Three pillars hold a plate 152 mm above a steel bridge, over the swivelling column of a vehicle's drive unit; from the swivel axis they stand at (-125, -85), (125, -85) and (0, 105) mm, and 600 are needed a year. An M10 stud, 18 mm deep in each pillar's top, draws the plate down against a spring of up to 1.7 kN, and an electric cylinder on the plate pushes the worst-placed pillar sideways with 1.1 kN at its top. A disc turns between them: its sector, 115 mm in radius, must pass the front two with 25 mm to spare for a finger, and its round part, 88 mm in radius, must clear the rear one, which wears a rubber sleeve 5 mm thick. At 90° to either side the sector stops against that sleeve. On a level floor the drive wheels can press it there with 1.8 kN, 86 mm above the bridge; at the foot of a 2° ramp, where the column rises 12 mm, with 2.0 kN at 98 mm.

Sideways bending and the finger gap pull against each other here. The front pillars stand 151 mm from the axis, so the gap allows a radius of 151 - 115 - 25 = 11 mm. I take 20 mm round bar, which leaves 26 mm. If the plate gave no help, 1,100 N x 152 mm on 785 mm³ would make 213 MPa at the foot, still under the 225 MPa yield of S235 at this thickness. The plate is clamped on the top face, so the real figure is lower.

At the rear, the sleeve's surface comes to 90 mm from the axis, 2 mm clear of the disc's round part. On a level floor the sector's push on it, 1,800 N x 86 mm, makes 197 MPa at the foot, again without the plate's help. On the ramp, 2,000 N x 98 mm would make 250 MPa, over the yield, so there the pillar needs the plate. To hold its top quite still would take 98² x (3 x 152 - 98) / (2 x 152³) = 0.49 of the push. The plate, held by the front two alone, gives 1/2 + 190² / (2 x 125²) = 1.66 times as much as a single pillar, so it holds back 0.49 / 2.66 = 0.18 of the push, or 370 N. With that, (2,000 N x 98 mm - 370 N x 152 mm) on 785 mm³ makes 178 MPa, which the steel bears. That is a steady push; how hard the sector strikes at speed is not worked out here. The bar is bright, sawn to 152 mm, welded to the bridge at its foot and tapped M10, 21 mm deep, at the top. All three are alike.

The model, in CadQuery:

```python
"""Pillar, about its own axis, with its foot on the bridge at z = 0."""

import cadquery as cq

BRIDGE_Z = 218
BRIDGE_T = 10
BRIDGE_TOP = BRIDGE_Z + BRIDGE_T
PILLAR_D = 20
PILLAR_TOP = 380
STUD_D = 10
STUD_DEPTH = 18
PITCH = 1.5


def tapped(z, d, depth):
    """A blind tapped hole: the thread, three pitches of core hole and the drill's point."""
    core, deep = round(d - PITCH + 0.01, 1), depth + 3 * PITCH
    return (
        cq.Workplane("XZ", origin=(0, 0, z))
        .polyline([
            (0, 0),
            (d / 2, 0),
            (d / 2, -depth),
            (core / 2, -depth),
            (core / 2, -deep),
            (0, -deep - 0.3 * core),
        ])
        .close()
        .revolve(360, (0, 0), (0, 1))
    )


result = (
    cq.Workplane("XY")
    .circle(PILLAR_D / 2)
    .extrude(PILLAR_TOP - BRIDGE_TOP)
    .cut(tapped(PILLAR_TOP - BRIDGE_TOP, STUD_D, STUD_DEPTH + 3))
)
```
